The battery plug of a drone gets pulled by hand after every flight, and the thin rear panel shouldn't take that pull. Design the support that holds the socket inside the body.

Put the datum at the centre of the plane where the back of the socket's flange rests, halfway between the floor and deck plates. These are 30 mm apart. Two M3 bolts clamp them together, 15.5 mm to each side and 9.5 mm in front of the plane. The floor is 2 mm thick and also has two 3.4 mm holes, 6 mm to each side and 9.5 mm in front.

The socket's centre is 4.5 mm above the datum. Behind its flange the body is 22 x 11 mm and 14 mm deep, and its two M3 screws are 15.5 mm to each side. It arrives already soldered to its wires and to a board, so it can't be threaded through a hole. The deck goes on later. Allow 80 N of pull. 60 a year.

A socket with its wires on can only come in from above, so the part is a fork that is open at the top. It is sintered in PA12, which insulates and needs no tool for 60 a year.

The two prongs are 8 mm wide, 14 mm deep and 30 mm high, and fill the space between the plates. The frame's own bolts run through them, so the pull goes straight into floor and deck. The gap is 23 mm for the 22 mm socket, with chamfered edges at the top. A 3 mm tie at the bottom joins the prongs.

Each prong takes 40 N near its middle: 40 x 30 / 4 = 300 N mm. Across the bolt and insert holes that is about 2 MPa. Brass M3 inserts take the socket's screws; their bores are 6 mm deep and stop 1.8 mm short of the bolt holes.

Two 3 mm pegs underneath drop into the floor's holes and hold the fork in place until the deck and bolts are on.

The model, in OpenSCAD:

```openscad
// Socket post. A fork between floor and deck: the battery socket drops into it, ready wired, and it takes the plug's pull; its face is y = 0

$fn = 96;

PLAY = 0.2;  // round printed pieces
LEAD_IN = 0.5;
M3_HOLE = 3.4;
M3_INSERT = 4;
INSERT_L = 4;
BODY_H = 34;
PLATE = 2;
PEG_D = 3;  // pegs that place printed pieces on the plates
PEG_H = PLATE - PLAY;
CORE_H = BODY_H - 2 * PLATE;
XT90_SCREW = 15.5;
XT90_UP = 4.5;
SOCKET_POST = [8, 14];
SOCKET_POST_BOLT = 9.5;
SOCKET_POST_TIE = 3;
SOCKET_POST_PEG = 6;
POST_BOLTS = [-XT90_SCREW, XT90_SCREW];
POST_PEGS = [-SOCKET_POST_PEG, SOCKET_POST_PEG];
CORNER = 1;  // fillet of the upright edges
MOUTH = 1;  // chamfer where the socket drops in
eps = 0.01;


// Stands on z = 0, for a 3.4 hole in a plate
module peg() {
    rotate_extrude()
        polygon([
            [0, -eps],
            [PEG_D / 2, -eps],
            [PEG_D / 2, PEG_H - LEAD_IN],
            [PEG_D / 2 - LEAD_IN, PEG_H],
            [0, PEG_H]
        ]);
}


module body() {
    width = 2 * XT90_SCREW + SOCKET_POST[0];
    translate([0, -SOCKET_POST[1] / 2, -CORE_H / 2])
        linear_extrude(CORE_H)
            offset(r = CORNER) offset(delta = -CORNER)
                square([width, SOCKET_POST[1]], center = true);
}


// The gap between the fork's arms, open at the top
module gap() {
    half = XT90_SCREW - SOCKET_POST[0] / 2;
    top = CORE_H / 2;
    bottom = SOCKET_POST_TIE - top;
    translate([0, eps, 0])
        rotate([90, 0, 0])
            linear_extrude(SOCKET_POST[1] + 2 * eps)
                polygon([
                    [-half, bottom],
                    [half, bottom],
                    [half, top - MOUTH],
                    [half + MOUTH + eps, top + eps],
                    [-half - MOUTH - eps, top + eps],
                    [-half, top - MOUTH]
                ]);
}


module post() {
    difference() {
        body();
        gap();
        for (x = POST_BOLTS) {
            translate([x, -SOCKET_POST_BOLT, 0])
                cylinder(d = M3_HOLE, h = CORE_H + 2 * eps, center = true);
            translate([x, eps, XT90_UP])
                rotate([90, 0, 0])
                    cylinder(d = M3_INSERT, h = INSERT_L + 2 + eps);
        }
    }
    for (x = POST_PEGS)
        translate([x, -SOCKET_POST_BOLT, -CORE_H / 2])
            rotate([180, 0, 0])
                peg();
}

post();
```
